- Lower end of an insulating drive rod that closes a vacuum contact. It houses the contact spring and passes its force to the rod.
- Datum: the open lower end, on the rod's axis.
- Spring: 27 mm outside, 46 mm long as fitted, from 13 to 59 mm above the datum. It presses with 1,375 N, and with 1,610 N when the plunger below moves 2 mm further in.
- Plunger head: 28.3 mm across, guided by this part.
- A screwed cap, M30 x 1.5 and 8 mm long, closes the lower end and holds the spring's preload.
- Above, a 34 mm epoxy rod is cast onto the part. A live stud in it ends 149 mm above the datum.
- The finished rod is screwed to the contact's stem with 15 N m, applied at this part from below.
- It moves up and down through a 44 mm hole in sheet steel, inside a closed housing.
- 3,000 a year.

This part has to guide a spring and plunger, take a cap, and stay fixed in cast resin. It is a turned cup with a stub on top.

The bore is 28.5 mm, which gives the plunger's head 0.1 mm a side, and is 59 mm deep to the spring's seat. The outside is 38 mm, so it passes the 44 mm hole with 3 mm all round. The M30 x 1.5 thread takes the first 8 mm.

The spring's push goes through a 5 mm floor straight into the end of the rod: 1,610 N on π/4 x (34² − 16²) = 707 mm² is 2.3 MPa. The resin also grips a 16 mm stub by its waist when the rod is pulled down. At 20 mm long, the stub leaves 65 mm of resin to the live stud.

Two flats, 34 mm apart at the open end, take the spanner. Flats on the stub carry the 15 N m into the resin, where a round stub would rely on adhesion alone.

Free-cutting steel suits the deep bore and the thread; zinc plating protects it.

CAD program (build123d, mm):

```python
"""Spring cup. Its open lower end, the datum, lies at Z = 208."""

from build123d import *

SIDES = (-1, 1)
LEAD_IN = (0.55, 1.5)  # 20 degrees: how much the mouth of a bore opens a side, and over what length
ANCHOR_D = 16
ANCHOR_LONG = 20
ANCHOR_FLATS = 12
CUP_FLATS = (34, 16)
CUP_D, CUP_FOOT, CUP_TOP, CUP_BORE, CUP_THREAD, CUP_FLOOR, CUP_CAP = 38, 208, 272, 28.5, 30, 5, 8
STANDING = (Align.CENTER, Align.CENTER, Align.MIN)


def half_section(points, plane=Plane.XZ):
    """A closed outline through points (u, v) or (u, v, corner radius)."""
    with BuildSketch(plane) as section:
        with BuildLine():
            Polyline(*[point[:2] for point in points], close=True)
        make_face()
        for u, v, radius in (point for point in points if len(point) == 3):
            fillet(section.vertices().sort_by_distance((u, v, 0))[0], radius)
    return section.sketch


def stepped(start, *steps, bore=0, edge=0.5, lead_in=False):
    """Half the section of a turned piece: steps are (diameter, to z); both ends are chamfered, and the bore's mouths may have a lead-in."""
    points, z = [], start
    for diameter, to in steps:
        points += [(diameter / 2, z), (diameter / 2, to)]
        z = to
    first, last = points[0][0], points[-1][0]
    if edge:
        points = [(first - edge, start), (first, start + edge), *points[1:-1], (last, z - edge), (last - edge, z)]
    if lead_in:
        return half_section([(bore / 2, start + LEAD_IN[1]), (bore / 2 + LEAD_IN[0], start), *points, (bore / 2 + LEAD_IN[0], z), (bore / 2, z - LEAD_IN[1])])
    return half_section([(bore / 2, start), *points, (bore / 2, z)])


def groove(diameter, root, at, wide):
    """The steps of a shaft up to and through a groove."""
    return (diameter, at - wide / 2), (root, at + wide / 2)


def flats(across, start, end, corner=0):
    """What is milled from a shaft to leave two flats."""
    with BuildPart() as cuts:
        with Locations(*[(0, side * (across / 2 + 10), start) for side in SIDES]):
            Box(60, 20, end - start, align=STANDING)
        if corner:
            fillet(cuts.edges().filter_by(Axis.X), corner)
    return cuts.part


def waisted(diameter, start, long):
    """The steps of an insert, which the resin grips by its waist."""
    return *groove(diameter, diameter - 3, start + long / 2, 5), (diameter, start + long)


with BuildPart() as cup:
    revolve(stepped(CUP_FOOT, (CUP_D, CUP_TOP), *waisted(ANCHOR_D, CUP_TOP, ANCHOR_LONG)), Axis.Z)
    add(flats(CUP_FLATS[0], CUP_FOOT, CUP_FOOT + CUP_FLATS[1]), mode=Mode.SUBTRACT)  # for the spanner that tightens the drive rod
    add(flats(ANCHOR_FLATS, CUP_TOP + 1, CUP_TOP + ANCHOR_LONG), mode=Mode.SUBTRACT)
    with Locations((0, 0, CUP_FOOT)):
        Hole(CUP_BORE / 2, CUP_TOP - CUP_FLOOR - CUP_FOOT)
        Hole(CUP_THREAD / 2, CUP_CAP)

result = cup.part
```
